In a circuit breaker's toggle, two upper links hang from a latched cradle, one on each side. They swing about 31° on it whenever the breaker opens or closes. This pivot joins the three and is never taken apart.

From the mid-plane outward there are:

- the cradle, 2 mm thick in all, with a 4.1 mm bore
- a link on each side, 1.5 mm thick, with a 3.1 mm hole countersunk at 90° to 4.5 mm on its outer face
- a main spring on each side, whose coils sweep past the pivot 3.0 mm from the mid-plane

The links must move together and the cradle must stay free between them. The highest load comes when a short circuit throws the contacts open: 124 N from the springs and 147 N from the lower links, about 270 N together. The joint is greased and works 10,000 times. One goes into each of 100,000 breakers a year.

The cradle must turn freely while the links are riveted tight, so the rivet has a middle collar. It is 4 mm in diameter and 2.2 mm long, which is 0.2 mm more than the cradle's thickness. The links clamp against the collar's ends and not against the cradle.

The 3 mm ends are riveted flush into the countersinks, where they spread to 4.4 mm. The links' outer faces lie 2.6 mm from the mid-plane and the springs pass at 3.0 mm. A raised head of 0.6 mm would reach 3.2 mm and catch the coils.

The load is light for these sizes. Each end carries 135 N in shear, or 135/7.07 = 19 N/mm². The cradle bears on the collar with 270/(4 × 2) = 34 N/mm². Soft C10C wire is therefore strong enough, and it can be cold headed to shape and then riveted without cracking. It is zinc plated.

CAD program (build123d, mm):

```python
"""Link rivet. Its ends are spun flush into the links, so that the springs pass smooth faces."""

from build123d import *

SIDES = (-1, 1)
STEEL_T = 1.5
CRADLE_T = 2
PLAY = 0.1
PIN_D = 4
NECK_D = 3
HEAD_SPREAD = 1.5
HEAD_H = 0.6
SINK = 0.7
ON_FLOOR = (Align.CENTER, Align.CENTER, Align.MIN)


def rod(point, d, length, y=0, mode=Mode.ADD):
    """A cylinder along y through (x, z)."""
    with Locations((Vector(point).X, y, Vector(point).Y)):
        return Cylinder(d / 2, length, rotation=(90, 0, 0), mode=mode)


def shoulder_pin(half, neck=NECK_D, staked=True):
    """A pin along y between two sheets whose insides are at +-half."""
    with BuildPart() as pin:
        rod((0, 0), neck, 2 * (half + STEEL_T))
        rod((0, 0), PIN_D, 2 * half)
        for side in SIDES if staked else ():
            rod((0, 0), HEAD_SPREAD * neck, HEAD_H, side * (half + STEEL_T + HEAD_H / 2))
    return pin.part


UPPER_Y = CRADLE_T / 2 + PLAY

with BuildPart() as rivet:
    add(shoulder_pin(UPPER_Y, staked=False))
    with Locations(*[Location((0, side * (UPPER_Y + STEEL_T), 0), (side * 90, 0, 0)) for side in SIDES]):
        Cone(NECK_D / 2 + SINK, NECK_D / 2, SINK, align=ON_FLOOR)

result = rivet.part
```
